This block closes the free end of a belt axis and carries the return pulley. Take the face toward the carriage as x = 0, the bed as z = 0 and the belt's middle as y = 0.

Two 14 mm rods come in along x at z = 14 and 64. An M3 x 16 screw beside each, 8.6 mm off its middle, draws in a 7.9 mm cone that wedges the rod: from above at y = 8.6 for the upper rod, from below at y = -8.6 for the lower. The pulley is 21 mm across and 12.8 wide, and enters from the outer end. Its fixed axle crosses at x = 22, z = 39. The axle has a 25.94 x 3.8 disc at the -y side, flush at y = -17.5, then an 8.5 mm shank, then a 6 mm pin with the bearings and a sleeve that ends at y = 8.5, where a countersunk M3 x 16 from the +y side pulls everything together. Covers on both ends are held by rubber buffers with 3.1 mm stems at y = 10.5, z = 25 and y = -10.5, z = 53.

The belt pulls with 200 N. The bed uses nuts for 3 mm T-slots. Width limit 40 mm; quantity 1,500 a year.

The sleeve has to bear on a wall at y = 8.5 and the disc ends at 17.5, which gives a 17 mm chamber between 9 mm walls. Everything else that runs lengthways, including the T-slots, can share that section. So the block is a 44 mm slice of extruded 6063, 35 x 78, finished by milling.

The disc's seat is 26 mm across and 4.4 deep, 0.6 more than the disc. The screw therefore clamps sleeve and bearings against the far wall before the disc can touch bottom. The shank passes a 9 mm hole with room all round, so only the disc's rim locates that end. The far side has a 3.4 mm hole with a 90° countersink.

Beside each rod an 8 mm bore, 17 deep, opens into the rod's bore so that the cone can reach it, with the M3 thread beyond it. At 25 mm high the chamber lets the pulley in from the end.

The model, in FreeCAD:

```python
"""Idler housing."""

import FreeCAD as App
import Part
from FreeCAD import Vector

WIDTH, HEIGHT = 35, 78            # the profile that the block is cut from
MID = HEIGHT / 2                  # height of the pulley's axle
HOUSING_L = 44
IDLER_AXIS = 22                   # idler pulley, from the idler housing's inner face
MOUTH, LIP, SLOT_W, SLOT_D, SLOT_FLOOR = 3.2, 1.2, 7, 4.2, 3
SIDE_SLOTS = (7, 19)              # from the underside, and again from the top
TOP_SLOTS = 10                    # either side of the middle
BAND_W, BAND_D = 13, 0.3          # shallow band along the sides
CHAMBER_W, CHAMBER_H = 17, 25
CHAMBER_TOP, CHAMBER_SIDE = 13, 16   # its flats between the bevelled corners
WALL = (WIDTH - CHAMBER_W) / 2    # beside the chamber
RAW_BORE = 13                     # extruded, bored later to the rod
ROD_D, ROD_PITCH = 14, 50
ROD_Z = (MID - ROD_PITCH / 2, MID + ROD_PITCH / 2)
LOCK_Y, LOCK_X = 8.6, HOUSING_L / 2   # cross screw M3 beside the rod; it draws a cone in between rod and housing
LOCK_BORE, LOCK_DEPTH, LOCK_PORT = 8, 17, 25   # the cone's bore, and the thread beyond it
BUFFER_Y, BUFFER_Z = 10.5, 14     # buffers at two opposite corners, from the middle
PORT_D, PORT_L = 3, 7.5

X, Y = Vector(1, 0, 0), Vector(0, 1, 0)


def slot(across, edge, inward):
    """The outline of one T-slot: its middle along the edge, the edge, and the way in."""
    half = [(-MOUTH / 2, 0), (-MOUTH / 2, LIP), (-SLOT_W / 2, LIP), (-SLOT_FLOOR / 2, SLOT_D)]
    return [(across + a, edge + inward * d) for a, d in half + [(-a, d) for a, d in reversed(half)]]


def profile_outline():
    """Outline of the profile, seen along the axis: (y, z)."""
    w = WIDTH / 2
    side = []
    for z in SIDE_SLOTS:
        side += slot(z, w, -1)
    side += [(MID - BAND_W / 2, w), (MID - BAND_W / 2, w - BAND_D), (MID + BAND_W / 2, w - BAND_D), (MID + BAND_W / 2, w)]
    for z in reversed(SIDE_SLOTS):
        side += slot(HEIGHT - z, w, -1)
    right = [(y, z) for z, y in side]
    top = [(-y, z) for y, z in slot(-TOP_SLOTS, HEIGHT, -1) + slot(TOP_SLOTS, HEIGHT, -1)]
    half = [(w, 0)] + right + [(w, HEIGHT)] + top
    return half + [(-y, HEIGHT - z) for y, z in half]


def chamber_outline():
    w, h, t, s = CHAMBER_W / 2, CHAMBER_H / 2, CHAMBER_TOP / 2, CHAMBER_SIDE / 2
    quarter = [(w, -s), (w, s), (t, h), (-t, h), (-w, s), (-w, -s), (-t, -h), (t, -h)]
    return [(y, MID + z) for y, z in quarter]


def prism(outline, length):
    """An outline (y, z), extruded along x."""
    points = [Vector(0, y, z) for y, z in outline]
    return Part.Face(Part.makePolygon(points + points[:1])).extrude(X * length)


def profile(length):
    bores = [Part.makeCylinder(RAW_BORE / 2, length, Vector(0, 0, z), X) for z in ROD_Z]
    return prism(profile_outline(), length).cut([prism(chamber_outline(), length)] + bores)


def housing():
    """The block before the axle's holes: bores for the rods, their cross screws, and holes for the buffers."""
    block = profile(HOUSING_L)
    for z in ROD_Z:
        block = block.cut(Part.makeCylinder(ROD_D / 2, HOUSING_L, Vector(0, 0, z), X))
    for top, y, way in ((HEIGHT, LOCK_Y, 1), (0, -LOCK_Y, -1)):
        base, inward = Vector(LOCK_X, y, top), Vector(0, 0, -way)
        block = block.cut(Part.makeCylinder(LOCK_BORE / 2, LOCK_DEPTH, base, inward))
        block = block.cut(Part.makeCylinder(1.5, LOCK_PORT, base, inward))   # M3
    return block.cut(buffer_ports(HOUSING_L, MID))


def buffer_ports(length, middle):
    """Holes for the buffers' stems in both ends, about the axis' middle."""
    ports = []
    for x, way in ((0, 1), (length, -1)):
        for side in (-1, 1):
            base = Vector(x, side * BUFFER_Y, middle - side * BUFFER_Z)
            ports.append(Part.makeCylinder(PORT_D / 2, PORT_L, base, X * way))
    return ports


DISC_D, DISC_T = 26, 3.8
DISC_GAP = 0.6                    # behind the disc, so that its screw clamps the bearings first
AXLE_SHOULDER = 8.5

result = housing()

disc_side = Vector(IDLER_AXIS, -WIDTH / 2, MID)
result = result.cut(Part.makeCylinder(DISC_D / 2, DISC_T + DISC_GAP, disc_side, Y))
result = result.cut(Part.makeCylinder(AXLE_SHOULDER / 2 + 0.25, 10, disc_side, Y))

screw_side = Vector(IDLER_AXIS, WIDTH / 2, MID)
result = result.cut(Part.makeCylinder(1.7, WALL + 1, screw_side, -Y))
result = result.cut(Part.makeCone(3.4, 0, 3.4, screw_side, -Y))   # 90 degree countersink

Part.show(result)
```
